This nut closes a water seal round a quartz tube and also holds the cable gland behind a UV lamp. Lengths run outward from the end face of the nipple it screws onto.

- The nipple has an M32 x 1.5 thread, 13 mm long, up to that face. The face itself is a ring from 28.8 to 30 mm.
- A PTFE washer, 28.4 mm outside and 11 mm long, must be held with its inner end level with the face. That sets the O-ring's squeeze, so the nut needs a positive stop.
- The cable gland has an M22 x 1.5 thread, 6 mm long. The lamp's 18.5 mm base passes through its hole.

The nut is drawn to 20 Nm. The gland is undone yearly at about 3 Nm, and the nut must not move then. Three nuts sit 69 mm apart, centre to centre, in a damp room. We build 900 a year.

The stop decides the inside. A thread of 9 mm is followed by a 3 mm relief, 32.5 mm wide, and a shoulder that lands on the nipple's face. Beyond it, a pocket of 28.8 mm diameter and 11 mm depth holds the washer level with that shoulder, so the squeeze does not depend on feel.

The last 6 mm carry the gland's M22 thread. The lamp's base clears its crests by about 0.9 mm a side.

Outside, a 39 mm knurled band serves for starting the nut by hand. Two flats, 36 mm apart and 9 mm long, take a spanner for the 20 Nm and hold the nut while the gland is undone. The gap between neighbouring nuts is 30 mm, which leaves room for it.

The nut is turned from 6061-T6, milled and anodised. The anodising must keep the damp stainless thread from corroding the aluminium, which is the weak point of this choice.

The part in CadQuery (millimetres):

```python
"""Open nut. z = 0 is its inner end, 12 mm inward of the nipple's end face; z runs outward."""

import cadquery as cq

RELIEF_W = 3
EDGE = 0.5
NIPPLE_D = 32
CONE_D = 28.8
WASHER_L = 11
NUT_D, NUT_L, SKIRT_D, SKIRT_L, NUT_EDGE = 39, 29, 36, 8, 1.5
NUT_SHOULDER, NUT_RELIEF_D = 12, 32.5  # the shoulder stops on the nipple's face
POCKET_END = NUT_SHOULDER + WASHER_L
NUT_AF, FLATS_L = 36, 9  # the open nut is drawn to 20 Nm, and held by these flats while its hood, the cable gland (3 Nm), is undone
HOOD_THREAD = 22


def turned(outline):
    """Revolves an outline of (diameter, z) about z."""
    return (
        cq.Workplane("XZ")
        .polyline([(d / 2, z) for d, z in outline])
        .close()
        .revolve(360, (0, 0, 0), (0, 1, 0))
    )


def gland_nut(hole_d, hole_end):
    # The wide band is knurled; it is drawn plain
    step, relief = (NUT_D - SKIRT_D) / 2, NUT_SHOULDER - RELIEF_W
    part = turned([(0, 0), (SKIRT_D - 2 * EDGE, 0), (SKIRT_D, EDGE), (SKIRT_D, SKIRT_L), (NUT_D, SKIRT_L + step),
                   (NUT_D, NUT_L - NUT_EDGE), (NUT_D - 2 * NUT_EDGE, NUT_L), (0, NUT_L)])
    for d, depth in (NIPPLE_D, NUT_SHOULDER), (CONE_D, POCKET_END), (hole_d, hole_end):
        part = part.cut(cq.Workplane("XY").circle(d / 2).extrude(depth))
    return part.cut(cq.Workplane("XY", origin=(0, 0, relief)).circle(NUT_RELIEF_D / 2).extrude(RELIEF_W))


flats = (
    cq.Workplane("XY", origin=(0, 0, NUT_L))
    .rarray(NUT_AF + NUT_D, 1, 2, 1)
    .rect(NUT_D, NUT_D)
    .extrude(-FLATS_L)
)

result = gland_nut(HOOD_THREAD, NUT_L).cut(flats)
```
